Two of these plates, one on each side, hold the pin that stops a cart's gear reducer from turning. The pin is M20. Its centre lies 95 mm from the face of an upright beam web, to which each plate is welded. Together the two plates take 4.9 kN, reversing with every start and stop, at right angles to the reducer's arm; the arm itself slopes 12 degrees from horizontal, rising toward the web. After welding, the frame may be up to 3 mm out along the arm. 80 are needed each year.

Each plate is a short bracket with 2.45 kN at its end. At the weld that makes 2.45 kN x 95 mm = 233 Nm, and a plate 70 mm high and 12 mm thick in S235 carries it at 24 MPa. That is low enough for a load that reverses all day.

The hole is the real question. A round one would force the pin to wherever the weld left it, and strain the reducer. I make it a slot, 20.6 mm wide and with 6 mm between its end centres, tilted 12 degrees to lie along the arm. The pin can then settle 3 mm either way, while the working force, square to the arm, bears on the slot's flanks with only 0.6 mm of play.

The outer end is rounded to 35 mm about the pin. Laser cutting makes outline and slot together, so the tilt is true to the outline. But the plate fits upside down just as well, and its slot then lies 24 degrees off the arm, so the welder must set the slot's higher end toward the web.

The part in FreeCAD (millimetres):

```python
"""Arm fork. Origin: the pin; its foot is welded to the cross beam's web."""

import math
import FreeCAD as App
import Part
from FreeCAD import Vector

RAIL_H = 107
PLATE = 12  # thickness of this plate, and of the web that it is welded to
LUG_Y = 1750
WHEELBASE = 4700
WHEEL_D = 350
AXLE_Y, AXLE_Z = WHEELBASE / 2, RAIL_H + WHEEL_D / 2
DRIVE_TILT = 12
ARM_S = 510
PIN_D = 20
FORK_W = 70
FORK_SLOT = 6


def on_drive(s):
    """y and z of a shaft that lies s from the driven axle."""
    return AXLE_Y - s * math.cos(math.radians(DRIVE_TILT)), AXLE_Z + s * math.sin(math.radians(DRIVE_TILT))


def slab(x0, x1, r, round_foot):
    """Plate from x0 to x1, 2 r wide, with a round end about x1 and a round or square one at x0."""
    z = -PLATE / 2
    a, b = Vector(x0, -r, z), Vector(x1, -r, z)
    c, d = Vector(x1, r, z), Vector(x0, r, z)
    if round_foot:
        foot = Part.Arc(d, Vector(x0 - r, 0, z), a)
    else:
        foot = Part.LineSegment(d, a)
    edges = [
        Part.LineSegment(a, b).toShape(),
        Part.Arc(b, Vector(x1 + r, 0, z), c).toShape(),
        Part.LineSegment(c, d).toShape(),
        foot.toShape(),
    ]
    return Part.Face(Part.Wire(edges)).extrude(Vector(0, 0, PLATE))


PIN_Y = on_drive(ARM_S)[0]

fork = slab(-(PIN_Y - LUG_Y - PLATE / 2), 0, FORK_W / 2, False)
slot = slab(-FORK_SLOT / 2, FORK_SLOT / 2, (PIN_D + 0.6) / 2, True)
slot.rotate(Vector(0, 0, 0), Vector(0, 0, 1), -DRIVE_TILT)

result = fork.cut(slot)
Part.show(result)
```
